Once a belt has been tensioned, its idler's fork must not creep. Two other screws draw the fork toward an 8 mm thick end cap, against 320 N from the belt; this one presses on the fork's flat back from the cap, through a central M4 thread that runs the cap's full thickness. The gap between fork and cap is 4 mm with a new belt, and closes to nothing as the belt wears. Nothing may stand out of the cap at any setting. It is worked with a hand key from outside, a few times in the axis's life. Need: 500 a year.

Pushing against the two drawing screws takes the play out of all three threads, which is what locks the fork. A headless screw does this without standing out, so I take a standard ISO 4026 set screw, M4 x 8, cold-headed in stainless steel.
- Its length follows from the gap. With a new belt, 4 mm bridges the gap and 4 mm stays in the cap, nearly six turns of thread. With the gap closed, the 8 mm screw just fills the cap and ends flush.
- The point is flat, with a small chamfer to start the thread. It bears on the fork's back without digging in, so a new setting isn't drawn into an old dent.
- A 2 mm hexagon socket, 3.6 mm deep, is reached through the cap's open thread.

CAD program (FreeCAD, mm):

```python
"""Lock screw."""

import math

import FreeCAD as App
import Part
from FreeCAD import Vector

LOCK_L = 8

size = 4
length = LOCK_L
tip = 0.12 * size
key = size / 2
depth = 0.9 * size

shank = Part.makeCylinder(size / 2, length - tip, Vector(0, 0, tip - length))
point = Part.makeCone(size / 2 - tip, size / 2, tip, Vector(0, 0, -length))
screw = shank.fuse(point).removeSplitter()

# Hexagon socket, key wide across the flats
radius = key / 2 / math.cos(math.pi / 6)
corners = [
    Vector(
        radius * math.cos(math.radians(60 * i)),
        radius * math.sin(math.radians(60 * i)),
        -depth,
    )
    for i in range(6)
]
hexagon = Part.Face(Part.makePolygon(corners + corners[:1]))
socket = hexagon.extrude(Vector(0, 0, depth))

result = screw.cut(socket)
Part.show(result)
```
